- This shaft turns one folding landing leg of an aircraft. Positions run from its middle.
- Two leg knuckles, each 42 mm wide, sit centred at 234 mm to either side. They have 25.2 mm bores and 6 mm cross holes at their middles, and must turn with the shaft.
- Two fixed brackets, 28 mm wide, are centred at 197 mm to either side. PTFE-lined bushes of 25 mm bore start at their outer faces and reach 20 mm in.
- The actuator's hollow output, bore 25 mm, drives the shaft through a 6 mm cross hole at 98 mm to one side, with 300 N m at most.
- Landing load: 36 kN across the shaft at each end, 225 mm from the middle, the same way at both and in line with the knuckles' cross holes.
- It goes in endwise through all of these. 10,000 a year, outdoors.

Landing bends the shaft hardest in the bushes and, just as hard, all the way between them. The load acts 24 mm outside the bush's middle: 36 kN × 24 mm = 0.87 kN m, or about 570 MPa in a 25 mm bar. Mild steel would yield, so I take 42CrMo4, which at this thickness holds about 750 MPa hardened and tempered.

Torque is the lesser load: 300 N m gives about 100 MPa. A cross pin then carries 300 / 0.025 = 12 kN on each of its two shear planes.

Since the shaft must slide through everything, it has one diameter, no shoulders. Bright bar is cut to 510 mm, flush with the knuckles' outer faces, and chamfered 1 mm at both ends to enter the bushes. It is hardened and ground to 24.96 mm, because lined bushes wear quickly on a rough or soft surface. Rust would roughen it too. Thin zinc plating would keep that off at first, but zinc is soft and rubs away in the bushes. So the plating is hard chrome, as on hydraulic piston rods, and ground to the same 24.96 mm.

Three 6 mm cross holes match knuckles and actuator. The knuckles' two lie outside the bushes, where bending fades, but the actuator's lies between them, in the full 0.87 kN m. In line with the landing load, like the other two, it would open where the shaft is stretched most: the section left there would see about 910 MPa, and steel of 750 MPa yields. So this one hole is turned by 90° about the shaft's axis, and the stress there is about 580 MPa. I ask the actuator's designer to set its output 90° round as well, so that the two holes meet.

The part in OpenSCAD (millimetres):

```openscad
// Front leg shaft.

$fn = 96;

LEAD_IN = 0.5;  // chamfer of reamed bores; a pin's or shaft's ends get twice this
RUNNING_PLAY = 0.04;  // left once the hard chrome is ground
CROSS_PIN_D = 6;
LEG_TUBES = [42, 510];
KNUCKLE_T = 42;
LEG_SHAFT_D = 25;
LEG_MOTOR = [88, 170];
LEG_HUB = [40, 26];

leg_span = LEG_TUBES[1] - LEG_TUBES[0];
LEG_HUB_PIN = LEG_MOTOR[1] / 2 + LEG_HUB[1] / 2;
eps = 1;

// Half section for a revolve about z, with chamfered ends
module pin_section(d, low, high) {
    r = d / 2;
    c = 2 * LEAD_IN;
    polygon([
        [0, low], [r - c, low], [r, low + c],
        [r, high - c], [r - c, high], [0, high]
    ]);
}

module leg_shaft_section() {
    half = (leg_span + KNUCKLE_T) / 2;
    pin_section(LEG_SHAFT_D - RUNNING_PLAY, -half, half);
}

module cross_hole() {
    cylinder(d = CROSS_PIN_D, h = LEG_SHAFT_D + 2 * eps, center = true);
}

// The knuckles' holes run in line with the landing load, the actuator's across it.
module leg_shaft_holes() {
    for (z = [-leg_span / 2, leg_span / 2])
        translate([0, 0, z]) rotate([90, 0, 0]) cross_hole();
    translate([0, 0, LEG_HUB_PIN]) rotate([0, 90, 0]) cross_hole();
}

difference() {
    rotate_extrude() leg_shaft_section();
    leg_shaft_holes();
}
```
